- The moving rod of a gas spring. A die plate pushes it in 38 mm and nitrogen returns it.
- Datum: the underside of the stop ring, where the rod's head rests when extended. The outer end then stands 55.5 mm above it.
- Above the datum: stop ring, bore 11.5 mm with a 0.3 mm chamfer at its lower edge; lip seal for 11 mm; bronze bush, bore 11.00 mm; wiper, its top 16.3 mm up, which must still grip the rod's full width at full stroke.
- Below: a 15 mm cylinder bore, closed by a plug 42.5 mm down. From the plug's middle rise a boss, 8.6 mm wide and 11.9 mm high, and a 4.5 mm valve, up to 18 mm high.
- A split guide ring, 14.94 x 12.94 x 2.5 mm, rides on the head.
- Gas must always reach the seal, and at least 2.5 cm³ of gas room is wanted inside the rod.
- M3 service handle in the outer end, 4 mm of thread.
- Peak 630 bar and 6 kN; 20,000 a year.

Plug and valve stand in the rod's way, and gas room is wanted, so the rod is drilled from below: 9 mm wide and 49 mm deep, 3.1 cm³. This clears the boss by 0.2 mm a side. The remaining wall is 0.98 mm; 630 bar inside it gives a hoop stress of about 325 MPa, well under the 750 MPa yield of tempered 42CrMo4.

The rod is turned to 10.96 mm, for 0.04 mm of play in the bush, then nitrided and polished for the seal. A chamfer 0.6 mm across and 1 mm long leads it through the lips.

The head is 4 mm long, which leaves 0.5 mm to the plug after 38 mm. At 14.6 mm it is 0.2 mm a side smaller than the bore, so only the guide ring touches. Three milled notches run behind that ring and let gas past the head. A 0.5 mm radius strengthens the head's root and fits inside the stop ring's chamfer.

The model, in CadQuery:

```python
"""Rod, outer end up. Z = 0 is the head's lower face, 4 mm below the brief's datum when the rod is extended."""

from math import radians, tan
import cadquery as cq

STROKE = 38
OVERTRAVEL = 0.5  # until the rod's head meets the plug
LENGTH = 107  # at full stroke the rod's chamfer is still above the wiper
CARBIDE_POINT, HSS_POINT = 140, 118
BODY_L = 67.5
MOUTH_L = 0.6
WIPER_GROOVE_W = 1.2
LAND_L = 1.2
BUSH_L = 6
SEAT_L = 6
BORE_D = 15
WIPER_Z = BODY_L - MOUTH_L - WIPER_GROOVE_W
LAND_Z = WIPER_Z - LAND_L
BUSH_Z = LAND_Z - BUSH_L
SHOULDER_Z = BUSH_Z - SEAT_L
GUIDE_D = 11
STOP_FLANGE_T = 1
STOP_Z = SHOULDER_Z - STOP_FLANGE_T
PLUG_L = 8.7
PLUG_RECESS = 0.3  # the spring stands on the body's rim
ROD_D = GUIDE_D - 0.04
ROD_CHAMFER, ROD_BLEND = (0.6, 1), 0.5
ROD_HOLE_D, ROD_HOLE_PITCH = 3, 0.5  # ISO metric M3 x 0.5 for the service handle
ROD_THREAD_L, ROD_CORE_L = 4.5, 6
HEAD_D, HEAD_ROOT, HEAD_EDGE = BORE_D - 0.4, 0.5, 0.2  # only its guide ring touches the bore
BAND_D = BORE_D - 0.06
BAND_T = 1
BAND_W = 2.5
BAND_GROOVE_D, BAND_GROOVE_W, BAND_GROOVE_Z = BAND_D - 2 * BAND_T, BAND_W + 0.1, 0.6
HOLLOW_D, HOLLOW_L, HOLLOW_SINK_D = 9, 49, 10  # gas room
VENTS, VENT_D, VENT_AT = 3, 3, 7.2  # notches that lead the gas past the head, behind the guide ring
ROD_Z = PLUG_RECESS + PLUG_L + OVERTRAVEL + STROKE
HEAD_L = STOP_Z - ROD_Z
ROD_L = LENGTH - ROD_Z


def cone_length(d, angle, small_d=0):
    """Length of a drill's point or a countersink between two diameters."""
    return (d - small_d) / 2 / tan(radians(angle / 2))


def turned(*points):
    """Solid turned about Z from the (radius, height) corners of its half section."""
    return cq.Workplane("XZ").polyline(points).close().revolve(360, (0, 0, 0), (0, 1, 0))


r, head = ROD_D / 2, HEAD_D / 2
rod = turned(
    (0, 0), (head - HEAD_EDGE, 0), (head, HEAD_EDGE),
    (head, HEAD_L - HEAD_EDGE), (head - HEAD_EDGE, HEAD_L),
    (r, HEAD_L), (r, ROD_L - ROD_CHAMFER[1]), (r - ROD_CHAMFER[0], ROD_L), (0, ROD_L),
)
root = cq.selectors.BoxSelector(
    (-r - 0.1, -r - 0.1, HEAD_L - 0.1), (r + 0.1, r + 0.1, HEAD_L + 0.1), boundingbox=True
)
rod = rod.edges(root).fillet(HEAD_ROOT)
rod = rod.faces(">Z").edges().fillet(ROD_BLEND)

band_groove = (
    cq.Workplane("XY", origin=(0, 0, BAND_GROOVE_Z))
    .circle(HEAD_D).circle(BAND_GROOVE_D / 2).extrude(BAND_GROOVE_W)
)
hollow = turned(
    (0, 0), (HOLLOW_SINK_D / 2, 0),
    (HOLLOW_D / 2, cone_length(HOLLOW_SINK_D, 90, HOLLOW_D)),
    (HOLLOW_D / 2, HOLLOW_L), (0, HOLLOW_L + cone_length(HOLLOW_D, CARBIDE_POINT)),
)
core_d = ROD_HOLE_D - ROD_HOLE_PITCH
handle_hole = turned(
    (0, ROD_L), (ROD_HOLE_D / 2, ROD_L),
    (ROD_HOLE_D / 2, ROD_L - ROD_THREAD_L), (core_d / 2, ROD_L - ROD_THREAD_L),
    (core_d / 2, ROD_L - ROD_CORE_L),
    (0, ROD_L - ROD_CORE_L - cone_length(core_d, HSS_POINT)),
)
vents = (
    cq.Workplane("XY")
    .polarArray(VENT_AT, 0, 360, VENTS)
    .circle(VENT_D / 2).extrude(HEAD_L + HEAD_ROOT)
)

result = rod.cut(band_groove).cut(hollow).cut(handle_hole).cut(vents)
```
